This is the white dome under an openwork cup on the right breast of a robot's costume. x is measured from the centre plane, negative to her right; y backwards from the body axis; z from the floor.

- It sits on the chest shell, whose front at x −65, z 1311 lies at about y −77.
- Centre of the dome: x −65, y −70, z 1311. It faces 22° outwards.
- It should stand about 45 mm proud, with a fuller, sloping upper side that runs out into the chest.
- Loudspeaker holes reach x −6.3 and must stay open, also after a cup 2.2 mm thick is glued over the dome.
- A strap crosses above, with its lower edge at z 1383 at x −65.
- Visitors may lean or press on it by hand.
- 100 a year are needed.

A plain half ball would end in a hard step at the top. I use an egg with a radius of 54 mm at its widest, which rises 76 mm on its upper side, and lean it back 25°. Its top then sinks into the chest and meets the shell below the strap.

Toward the middle, the dome meets the shell at about x −13. With the cup over it the edge comes to about x −10, so the loudspeaker holes stay open.

The form is hollow with a 2 mm wall, and its double curve stiffens it against a hand. The back is trimmed to the shell with 0.15 mm for glue. The shell falls away on the outer side, and the rim meets it there only 12 mm behind the dome's centre. A skirt cut off flat at 8 mm would end 2 to 3 mm short of the shell from about z 1280 to 1330. That would leave an open slit there, with neither glue nor support under a hand. I let the skirt reach up to 16 mm back, so that the shell trims the whole rim.

The cup lies further out and needs 14 mm, so I ask its designer for the same 16 mm. Its mouth is then about 1.4 mm narrower than the dome at its widest, and has to be sprung over it.

Printing in resin produces this fitted rim without a tool. The outside is painted white, as it shows through the cup.

The part in FreeCAD (millimetres):

```python
"""Right bust form. The origin is the centre of the dome, which faces -y here, with z up; on the robot it is turned 22° outwards."""

import math
import FreeCAD as App
import Part
from FreeCAD import Vector

GLUE = 0.15
COVER_WALL = 2
CHEST_TOP = 1499
SHELL_LEAN = 0.07
CHEST = ((1160, 104, -81, 0, 70, 2.5), (1180, 104, -81, 0, 70, 2.5), (1215, 108, -81, 0, 71, 2.5), (1255, 112, -82, 0, 77, 2.6), (1305, 117, -83, 0, 83, 2.8), (1350, 118, -82, 0, 85, 3),
         (1395, 116, -75, 0, 80, 3.3), (1435, 116, -63, 0, 68, 3.6), (1458, 115, -56, 0, 59, 3.6), (1471, 108, -53, 0, 55, 3.2), (1481, 88, -51, 0, 52, 2.6),
         (1489, 64, -50, 0, 50, 2.2), (1495, 53, -49, 0, 49, 2), (1504, 48, -48, 0, 48, 2))
CHEST_SWELLS = ((60, 1362, 40, 36, 9),)  # x, z, width, height, rise
BUST_AT, BUST_TOE, BUST_LEAN, BUST_R, BUST_RISE, BUST_SKIRT = (65, -70, 1311), 22, 25, 54, 76, 16
SIDES = (1, -1)


def row_at(rows, z):
    """The row of a table at height z, on curves that pass through its rows and never overshoot them."""
    k = min(max(sum(r[0] <= z for r in rows) - 1, 0), len(rows) - 2)

    def rate(i, c):
        i = min(max(i, 0), len(rows) - 2)
        return (rows[i + 1][c] - rows[i][c]) / (rows[i + 1][0] - rows[i][0])

    def slope(i, c):
        p, q = rate(i - 1, c), rate(i, c)
        return 2 * p * q / (p + q) if p * q > 0 else 0

    h = rows[k + 1][0] - rows[k][0]
    t = (z - rows[k][0]) / h
    return [(1 + 2 * t) * (1 - t) ** 2 * rows[k][c] + t * (1 - t) ** 2 * h * slope(k, c) + t * t * (3 - 2 * t) * rows[k + 1][c] + t * t * (t - 1) * h * slope(k + 1, c)
            for c in range(1, len(rows[0]))]


def oval(t, half, depth, n):
    """A point of a section at angle t from the front. n: 2 an ellipse, 4 nearly square."""
    s, c = math.sin(t), math.cos(t)
    r = (abs(s) ** n + abs(c) ** n) ** (-1 / n)
    return half * r * s, -depth * r * c


def relief(swells, x, z):
    """How far pairs of swells (x, z, width, height, rise) lift the front at x, z."""
    return sum(rise * math.exp(-((x - s * a) / w) ** 2 - ((z - b) / h) ** 2) for a, b, w, h, rise in swells for s in SIDES)


def figure(rows, swells=(), lean=0):
    """The surface through rows (z, half width, front, widest line, back, n), as a function of angle and height.
    lean drafts the flanks for a forming tool."""
    def point(t, z):
        half, front, mid, back, n = row_at(rows, z)
        ahead = max(math.cos(t), 0)
        x, y = oval(t, half, mid - front if ahead else back - mid, n)
        return Vector(x * (1 + lean * y / half), mid + y - relief(swells, x, z) * min(1, 2 * ahead), z)
    return point


def levels(point, z0, z1, step):
    """Heights at even steps along the surface."""
    fine = [z0 + (z1 - z0) * k / 400 for k in range(401)]
    run = [0]
    for a, b in zip(fine, fine[1:]):
        run.append(run[-1] + max((point(t, b) - point(t, a)).Length for t in (0, math.pi / 2, math.pi)))
    count = max(round(run[-1] / step), 4)
    heights = [z0]
    for k in range(1, count):
        s = run[-1] * k / count
        i = sum(r <= s for r in run) - 1
        heights.append(fine[i] + (fine[1] - fine[0]) * (s - run[i]) / (run[i + 1] - run[i]))
    return heights + [z1]


def lifted(point, t, z, out, level=False):
    """The point that lies out above the surface; with level, at the same height."""
    normal = (point(t + 0.004, z) - point(t - 0.004, z)).cross(point(t, z + 0.05) - point(t, z - 0.05))
    normal.normalize()
    if level:
        normal = Vector(normal.x, normal.y, 0) * (1 / (1 - normal.z ** 2))
    return point(t, z) + normal * out


def surface(point, heights, out, count):
    turns = [math.tau * k / count - math.pi for k in range(count)]
    grid = [[lifted(point, t, z, out, z in (heights[0], heights[-1])) for t in turns] for z in heights]
    sheet = Part.BSplineSurface()
    sheet.approximate(Points=[row + row[:1] for row in grid], DegMin=3, DegMax=3, Continuity=2, Tolerance=0.05, ParamType="ChordLength")
    face = sheet.toShape()
    return face, [Part.Wire([e]) for e in face.Edges if len(e.Vertexes) == 1]


def skin(point, heights, out, count=64):
    """The solid inside a surface, grown by out."""
    face, rims = surface(point, heights, out, count)
    shell = Part.Shell([face] + [Part.Face(rim) for rim in rims])
    shell.sewShape()
    return Part.makeSolid(shell)


def room(x0, x1, y0, y1, z0, z1):
    return Part.makeBox(x1 - x0, y1 - y0, z1 - z0, Vector(x0, y0, z0))


def largest(part):
    return max(part.Solids, key=lambda s: s.Volume)


chest_front = figure(CHEST, CHEST_SWELLS, SHELL_LEAN)


def chest_solid():
    return skin(chest_front, levels(chest_front, 1230, CHEST_TOP + 3, 6), GLUE, 88)


def bust_place():
    return App.Placement(Vector(*BUST_AT), App.Rotation(Vector(0, 0, 1), BUST_TOE))


def egg(r):
    angles = [math.radians(d) for d in range(-90, 91, 15)]
    points = [Vector(0, r * math.cos(a), (r + (BUST_RISE - BUST_R) * max(math.sin(a), 0)) * math.sin(a)) for a in angles]
    side = Part.BSplineCurve()
    side.interpolate(Points=points, InitialTangent=Vector(0, 1, 0), FinalTangent=Vector(0, -1, 0))
    profile = Part.Face(Part.Wire([side.toShape(), Part.LineSegment(points[-1], points[0]).toShape()]))
    solid = profile.revolve(Vector(0, 0, 0), Vector(0, 0, 1), 360)
    return solid.rotated(Vector(0, 0, 0), Vector(1, 0, 0), -BUST_LEAN)


def dome(inner, outer):
    """A hollow egg that leans back into the chest, and is fitted to it."""
    shell = egg(outer).cut(egg(inner))
    chest = chest_solid().transformed(bust_place().inverse().toMatrix())
    shell = shell.cut(chest).cut(room(-99, 99, BUST_SKIRT, 99, -99, 99))
    return largest(shell)


def make_left_bust_form():
    return dome(BUST_R - COVER_WALL, BUST_R)


result = make_left_bust_form().mirror(Vector(0, 0, 0), Vector(1, 0, 0))
Part.show(result)
```
